- Holds the rear left of a robot's plastic cover to the frame, and sets its height there.
- Datum: ground under the axle's middle; the axis is upright at x −165, y 158 (mm).
- Below: 3 mm deck plate, top at z 182, with a 4.5 hole. An M4 screw from below reaches 9 above the plate.
- Above: inside of the cover, at about z 264 on the axis, falling outward at about 27°. It must not be pierced.
- Beside: a circuit board and its leads, edge at y 148, up to z 225.
- Load: if someone lifts the 22.8 kg robot by its cover, two such supports may take it all, 112 N each in pull.
- The cover comes off for repairs. Damp air, outdoor temperatures.
- 100 a year.

The top has to match a sloping, curved skin, and the cover may not be pierced. So the pillar is sintered from PA12 with its head cut to that skin, less 0.08 mm for adhesive.

At the foot it is 14 mm across, which leaves 3 mm to the circuit board. Higher up, clear of the leads, it widens to 24 mm. That gives the bond about 400 mm² seen from above, so 112 N pulls with only 0.3 MPa.

Repairs mean repeated screwing, which plain nylon threads don't stand. The foot has a 5 mm hole, 12 mm deep, for a melted-in M4 insert, with 4.5 mm of wall round it and room for the screw's end.

Above the insert an 8 mm bore runs out through the head. It saves material and lets loose powder fall out before bonding. The foot's edge is broken by 0.5 mm so that it sits flat on the deck.

CAD program (FreeCAD, mm):

```python
"""Left tail pillar. The origin is the middle of its foot, which stands at x -165, y 158, z 182 from the brief's datum. X forward, Y left, Z up."""

import FreeCAD as App
import Part
from FreeCAD import Vector

WALL = 3  # formed from 4 mm sheet
TOP_Z, DECK_FLOOR_Z = 296, 176
# the stations around the pillar: shoulder, its run, belly, crease, its run
COVER = [
    ((-30, 193, 249), 3, (-30, 147, 272.5), (-30, 101, 296), 3),
    ((-110, 193, 249), 3, (-110, 147, 272.5), (-110, 101, 296), 3),
    ((-150, 193, 249), 3, (-150, 147, 272.5), (-150, 101, 296), 3),
    ((-230, 188, 254), 3, (-217, 146, 276), (-205, 103, 296), 3),
    ((-232, 148, 254), 4, (-222, 112, 276), (-208, 76, 296), 4)]
SHEET = 3
DECK_Z = DECK_FLOOR_Z + WALL  # underside
DECK_TOP = DECK_Z + SHEET
PILLAR, PILLAR_D = (-165, 158, DECK_TOP), 14  # x, y and foot


def toward(a, b, run):
    return a + (b - a).normalize() * run


def cover_net():
    """For each station the section from the shoulder to the crease."""
    net = []
    for shoulder, r1, belly, crease, r2 in COVER:
        p, m, q = Vector(*shoulder), Vector(*belly), Vector(*crease)
        net.append([p, toward(p, m, r1), m, toward(q, m, r2), q])
    return net


def mitre(a, b):
    return (a + b) / (1 + a.dot(b))


def moved_in(net, depth):
    """The control points, depth inside the skin, of the three middle stations between shoulder and crease."""

    def normal(j, i):  # halfway between two stations
        a, b = net[j], net[j + 1]
        across = a[i + 1] + b[i + 1] - a[i - 1] - b[i - 1]
        return (b[i] - a[i]).cross(across).normalize()

    def outward(j, i):  # a control point moves further than the skin, since the curve passes inside it
        a, b = [normal(k, i) if i % 2 else mitre(normal(k, i - 1), normal(k, i + 1)) for k in (j - 1, j)]
        way = mitre(a / a.Length, b / b.Length)
        return way * (a.Length / way.Length ** 0.25)

    return [[net[j][i] - outward(j, i) * depth for i in (1, 2, 3)] for j in (1, 2, 3)]


def patch(depth):
    """The surface of the cover above the pillar, depth inside the skin."""
    before, here, after = moved_in(cover_net(), depth)
    surface = Part.BezierSurface()
    surface.increase(2, 2)
    for i in range(3):
        surface.setPole(1, i + 1, (before[i] + here[i]) / 2)
        surface.setPole(2, i + 1, here[i])
        surface.setPole(3, i + 1, (here[i] + after[i]) / 2)
    return surface


def make_pillar():
    """Bonded under the cover in a jig that sets the seam's gap; a screw from below draws it down."""
    x, y, foot = PILLAR
    line = Part.LineSegment(Vector(x, y, TOP_Z + 20), Vector(x, y, foot))
    top = line.intersectCS(patch(0))[0][0].Z - foot - WALL
    points = [(2.5, 0), (PILLAR_D / 2 - 0.5, 0), (PILLAR_D / 2, 0.5), (PILLAR_D / 2, top - 32), (12, top - 14), (12, top + 12), (4, top + 12), (4, 14), (2.5, 12)]
    profile = Part.makePolygon([Vector(r, 0, z) for r, z in points + points[:1]])
    pillar = Part.Face(profile).revolve(Vector(0, 0, 0), Vector(0, 0, 1), 360)
    cover = patch(WALL + 0.08).toShape().translated(Vector(-x, -y, -foot)).extrude(Vector(0, 0, 40))
    return pillar.cut(cover)


result = make_pillar()
Part.show(result)
```
